Our glue gun shuts off by pressing a needle onto a seat, and the seat is your part. It fits a 10 mm bore, 6 mm deep, in the underside of a valve block of 303 stainless. That bore is in line with the needle's guide.

The hardened needle has a 90 degree cone and must seal where the cone is 4 mm across, 6 mm above the block's underside. It lifts 1.5 mm. Below, the nozzle's O-ring seals on your part's lower face, between 4 and 7 mm diameter, and the nozzle also supports it.

Glue is at 40 bar and 170 °C. Spring and air together close the needle with up to 340 N, thousands of times a week. The seat must stay in place when the nozzle is removed. 120 a year.

The seal is a line: the cone meets the sharp upper edge of a straight 4 mm bore. A line seals with modest force and cuts through strings of glue. At 340 N it carries 27 N per millimetre, again and again, so the edge must be hard. I use 420 stainless, turned and drilled on the bar, hardened to 48 HRC, then ground all over to leave the edge sharp and true.

The outside is 10.03 mm for a 10 mm bore, so the press fit holds it when the nozzle is off. The 303 block expands more than 420: about 0.01 mm over this diameter at 170 °C, which leaves roughly 0.02 mm of grip. A 0.5 mm chamfer leads the part into its bore.

At 6 mm high it fills the bore, which puts the edge at the right height and the lower face flush for the O-ring.

The model, in FreeCAD:

```python
"""Seat."""

import FreeCAD as App
import Part
from FreeCAD import Vector


def turned(profile):
    """A profile of (diameter, z), revolved about Z."""
    points = [Vector(d / 2, 0, z) for d, z in profile]
    face = Part.Face(Part.makePolygon(points + points[:1]))
    return face.revolve(Vector(0, 0, 0), Vector(0, 0, 1), 360)


SEAT_D, SEAT_OUTSIDE, SEAT_H, SEAT_TIGHT = 4, 10, 6, 0.03  # a hard seat, pressed into a bore that is made in one set-up with the stem's guide
SEAT_PROFILE = [(SEAT_D, 0), (SEAT_OUTSIDE + SEAT_TIGHT, 0), (SEAT_OUTSIDE + SEAT_TIGHT, SEAT_H - 0.5), (SEAT_OUTSIDE + SEAT_TIGHT - 1, SEAT_H), (SEAT_D, SEAT_H)]

seat = turned(SEAT_PROFILE)

result = seat
Part.show(result)
```
